Two identical jaws, one turned over, pinch hot sprues in an air gripper; 3,000 are needed a year. Take the pivot, a 2.5 mm dowel, as datum, x rearward and y outward. The twin pivots at y = −17, and both must swing equally through 22° in a 6.5 mm slot whose root, at x = 4.5, ends the swing. A flat piston face pushes outward with up to 60 N; open, it stands at y = −2.5, centred on x = 14, inside a 10 mm bore, whose mouth widens to 10.6 mm at its rim, y = 3.1. At x = −5.3, y = 2.2 sits the centre of a spring guide's 4.92 mm spherical head, pushing outward with up to 22.5 N; its 5.2 mm spring leans 22° toward the pad. The 25 × 17 mm pad, centred on x = −29.3, has its back at y = 10.5 and four barbed plugs on 11 × 9.5 mm: necks 2.5 × 0.9 mm, barbs 3.2 × 1.5 mm. It carries 28 N, or 56 N off centre.

The jaw is a lever, and an off-centre part strains it most where the pad plate meets the arm, a section of about 6.4 × 2.5 mm. With 56 N acting about 13 mm away it sees 56 × 13 / 6.7 = 109 MPa before the notch, so I choose 7075-T6, milled from bar and anodised.

The tail arches over the rim of the mouth and ends in a 2.5 mm radius, 15 mm behind the pivot, which slides on the piston.

Two 3 mm teeth on the heel, one above the other, face opposite ways on an 8.5 mm pitch radius. Turned over, the same shape meshes with its twin in both directions. The heel's back is angled to lie flat on the slot root at 22°.

A 5 mm spherical socket lets the guide rock. It lies in the floor of a pocket lengthened 1.3 mm toward the pad for the leaning spring. The pocket's side walls are only 0.43 mm thick, so a boss makes them deeper.

Counterbores leave a 1 mm web, which the 0.9 mm necks draw tight.

CAD program (build123d, mm):

```python
"""Jaw."""

from math import cos, radians, sin
from build123d import *

PIVOT_Y = 8.5
SLOT_W = 6.5
SLOT_ROOT_X = 4.5
PIVOT_BORE_D = 2.58  # 0.05 of play once anodised; greased
LEAD_IN = 0.3
SWING = 22  # degrees to the stop; the tips of the pads meet at 20.5 and are squeezed from there on
SIDE_PLAY = 0.15  # anodising takes 0.05 of it
COAT_GROWTH = 0.025  # what hard anodising takes from a gap between two coated faces
ARM_T = SLOT_W - SIDE_PLAY
PLATE_L = 25
PLATE_W = 17
PLATE_T = 2.5
PLATE_ROOT_R = 1
PLATE_CORNER_R = 1
TIP_X = -41.8
OPEN_GAP = 30
PAD_T = 4
PLATE_IN_Y = OPEN_GAP / 2 + PAD_T - PIVOT_Y
PLATE_OUT_Y = PLATE_IN_Y + PLATE_T
PLATE_ROOT_X = TIP_X + PLATE_L
PLATE_X = TIP_X + PLATE_L / 2
NUB_X, NUB_R = 15, 2.5  # round end of the tail, level with the pivot, which rides on the piston
HEEL_Y = -9.5  # the heel carries the teeth; its back is the closed stop
HEEL_ROOT_Y = -5
HEEL_FRONT_X = -2.4
HEEL_TIP_R = 0.3
HEEL_LEAD = 0.5  # guides the jaw into the slot
SEAT_X, SEAT_Y = -5.3, 2.2  # centre of the socket in which the spring's guide rocks; greased
SEAT_D = 5
SEAT_FACE_Y = -2  # a boss deepens the pocket's side walls, which carry the arm's tension to the heel
SEAT_FRONT_X = -6
SEAT_RAMP = 2.8  # the boss rises from the crank at 45 degrees
SEAT_COVE_Y, SEAT_COVE_R = -3.2, 3  # and runs out into the heel
POCKET_W, POCKET_DEPTH = 5.5, 5.8  # takes the end of the spring; the socket is in its floor
POCKET_RELIEF = 1.3  # the pocket is this much longer toward the pads, for the spring's swing
POCKET_X = SEAT_X - POCKET_RELIEF / 2
COVE_R = 2.2  # smallest inside radius of the outline
PLUG_PITCH_X = 11
PLUG_PITCH_Z = 9.5
PLUG_HOLE_D = 2.5
RECESS_D = 4.3
RECESS_DEPTH = 1.5
PRESSURE_ANGLE = 20
FLANK_ANGLE = -6.5  # degrees from the line of the pivots to the flanks, with the jaws open
FLANK_PLAY = 0.04  # off each flank; anodising takes a third of it
FLANK_ARC_R = PIVOT_Y * sin(radians(PRESSURE_ANGLE))
FLANK_X = -FLANK_ARC_R * cos(radians(PRESSURE_ANGLE))
FLANK_Y = FLANK_ARC_R * sin(radians(PRESSURE_ANGLE)) - PIVOT_Y
FLANK_R = FLANK_ARC_R - FLANK_PLAY
TOOTH_ROOT_Y = -6.5
TOOTH_ROOT_R = 1.1
TOOTH_W = 3


def heel_x(y):
    """The heel's face, which lies flat on the root of the slot when the jaw is closed and both are anodised."""
    return (SLOT_ROOT_X - COAT_GROWTH + y * sin(radians(SWING))) / cos(radians(SWING))


JAW_OUTLINE = [
    (TIP_X, PLATE_OUT_Y, 0),
    (-12.2, PLATE_OUT_Y, 5),  # shoulder
    (-7.3, 5.5, 9),  # waist
    (8.2, 7.4, 12),  # back of the tail
    (15, 3.4, 6),
    (NUB_X + NUB_R, 2.6, 1),
    (NUB_X + NUB_R, -NUB_R, NUB_R),  # nub
    (NUB_X - NUB_R, -NUB_R, NUB_R),
    (NUB_X - NUB_R, 2.2, COVE_R),  # arch over the rim of the bore
    (8.3, 4.7, 5),
    (3, 3.8, COVE_R),
    (heel_x(HEEL_ROOT_Y), HEEL_ROOT_Y, 3),  # heel
    (heel_x(HEEL_Y), HEEL_Y, HEEL_TIP_R),
    (HEEL_FRONT_X, HEEL_Y, HEEL_TIP_R),
    (HEEL_FRONT_X, SEAT_COVE_Y, SEAT_COVE_R),  # boss of the spring seat
    (SEAT_FRONT_X, SEAT_FACE_Y, 4),
    (SEAT_FRONT_X - SEAT_RAMP, SEAT_FACE_Y + SEAT_RAMP, COVE_R),
    (-10.7, 1.8, 4),  # inside of the crank
    (-15.2, PLATE_IN_Y, COVE_R),
    (TIP_X, PLATE_IN_Y, 0),
]


def rounded_outline(corners):
    """A face bounded by straight lines, with a tangent arc at each corner (x, y, radius)."""
    points = [Vector(x, y) for x, y, _ in corners]
    ends = []
    for before, corner, after, (_, _, r) in zip(points[-1:] + points, points, points[1:] + points[:1], corners):
        way_in, way_out = (corner - before).normalized(), (after - corner).normalized()
        run = r * way_in.cross(way_out).length / (1 + way_in.dot(way_out))
        ends.append((corner - way_in * run, corner + way_out * run, way_in))
    edges = []
    for (start, end, way), (following, _, _) in zip(ends, ends[1:] + ends[:1]):
        if start != end:
            edges.append(Edge.make_tangent_arc(start, way, end))
        if end != following:
            edges.append(Edge.make_line(end, following))
    return Face(Wire(edges))


def tooth_gap():
    """The room behind a flank that faces +x from the pitch point; the other jaw's tooth runs in it."""
    with BuildSketch() as gap:
        with Locations((FLANK_X, TOOTH_ROOT_Y)):
            Rectangle(PIVOT_Y, PIVOT_Y / 2, align=(Align.MIN, Align.MAX))
        with Locations((FLANK_X, FLANK_Y)):
            Circle(FLANK_R, mode=Mode.SUBTRACT)
        fillet(gap.vertices().group_by(Axis.Y)[-1].sort_by(Axis.X)[0], TOOTH_ROOT_R)
    return gap.sketch


with BuildPart() as jaw:
    extrude(rounded_outline(JAW_OUTLINE), PLATE_W / 2, both=True)

    # The arm is thinned from both sides; the plate keeps the full width
    with BuildSketch(Plane.XZ):
        with Locations((PLATE_ROOT_X, ARM_T / 2)):
            RectangleRounded(2 * PLATE_L, PLATE_W, PLATE_ROOT_R, align=Align.MIN)
        mirror(about=Plane.XZ)
    extrude(amount=PLATE_L, both=True, mode=Mode.SUBTRACT)

    # Corners of the plate
    fillet([edge for end in (0, -1) for edge in jaw.edges().filter_by(Axis.Y).group_by(Axis.Z)[end]], PLATE_CORNER_R)

    # Teeth: a gap behind the upper one, and ahead of the lower one
    for turn in (0, 180):
        with BuildSketch(Plane(Rot(Z=FLANK_ANGLE) * Rot(Y=turn)).offset(TOOTH_W - ARM_T / 2)):
            add(tooth_gap())
        extrude(amount=ARM_T, mode=Mode.SUBTRACT)

    # Lead-in on the heel
    with BuildSketch(Plane.YZ):
        Polygon((HEEL_Y, ARM_T / 2 - HEEL_LEAD), (HEEL_Y + HEEL_LEAD, ARM_T / 2), (HEEL_Y, ARM_T / 2), align=None)
        mirror(about=Plane.XZ)
    extrude(amount=SLOT_ROOT_X, both=True, mode=Mode.SUBTRACT)

    # Pivot bore
    for turn in (0, 180):
        with Locations(Rot(X=turn) * Pos(0, 0, ARM_T / 2)):
            CounterSinkHole(PIVOT_BORE_D / 2, PIVOT_BORE_D / 2 + LEAD_IN, counter_sink_angle=90)

    # Spring pocket, with the socket in its floor
    with BuildSketch(Plane.XZ.offset(-SEAT_FACE_Y - POCKET_DEPTH)):
        with Locations((POCKET_X, 0)):
            SlotCenterToCenter(POCKET_RELIEF, POCKET_W)
    extrude(amount=POCKET_DEPTH + SEAT_COVE_R, mode=Mode.SUBTRACT)
    with Locations((SEAT_X, SEAT_Y)):
        Sphere(SEAT_D / 2, rotation=(90, 0, 0), mode=Mode.SUBTRACT)

    # Holes for the pad's plugs: recessed behind, chamfered in front
    with Locations(Pos(PLATE_X, PLATE_OUT_Y) * Rot(X=-90)), GridLocations(PLUG_PITCH_X, PLUG_PITCH_Z, 2, 2):
        CounterBoreHole(PLUG_HOLE_D / 2, RECESS_D / 2, RECESS_DEPTH, PLATE_T)
    with Locations(Pos(PLATE_X, PLATE_IN_Y) * Rot(X=90)), GridLocations(PLUG_PITCH_X, PLUG_PITCH_Z, 2, 2):
        CounterSinkHole(PLUG_HOLE_D / 2, PLUG_HOLE_D / 2 + LEAD_IN, PLATE_T, 90)

result = jaw.part
```
